Three valve spindles pass out of an oxygen and fuel-gas block, and gas must not follow them.

1. Spindle: ground-smooth brass, 6.47 mm in diameter. Two of them screw in and out by 2.5 turns; the third swings through 60 degrees many times a day and must stay light to move.
2. Pocket around the spindle: 11 mm in diameter with a flat floor. Under the two screwing spindles the floor has an 8 mm tapped hole in its middle. Under the swinging one it is the end of a PTFE liner, which the gland must squeeze on to the cock's plug through the seal.
3. A gland nut closes the pocket from above. Its foot can be screwed down from 3.5 to 3 mm above the floor, where the pocket's thread ends, to take up wear.
4. Oxygen at 7 bar, acetylene at 0.3 bar. No oil, and nothing that oxygen could ignite easily.
5. 1,500 a year, replaceable in a school workshop.

Oxygen rules out grease and ordinary rubber, and the swinging spindle needs low friction. PTFE meets both, so this is a plain ring turned from PTFE rod and cleaned for oxygen.

It fills the 11 mm pocket. The bore is 6.42 mm, 0.05 mm under the spindle, so it already grips before the gland presses on it. Its height is 3.5 mm, which meets the gland's foot at the start of its travel. As the ring wears or creeps, the gland has 0.5 mm left to squeeze it and push it against the spindle again.

All three spindles take the same ring. Under the screwing ones it rests on the 1.5 mm of floor around the tapped hole, and what creeps into the thread there uses up some of the 0.5 mm. Under the swinging one it covers the liner's end and passes the gland's push on to it, so ring and liner share the 0.5 mm. It has no lips or grooves, so it can go in either way up.

The model, in FreeCAD:

```python
"""Packing, standing on the pocket's floor at z = 18, with the gland nut above it."""

import FreeCAD as App
import Part
from FreeCAD import Vector

SPINDLE = 6.5

packing = Part.makeCylinder(11 / 2, 3.5, Vector(0, 0, 18))
bore = Part.makeCylinder((SPINDLE - 0.08) / 2, 3.5, Vector(0, 0, 18))  # grips its spindle

result = packing.cut(bore)
Part.show(result)
```
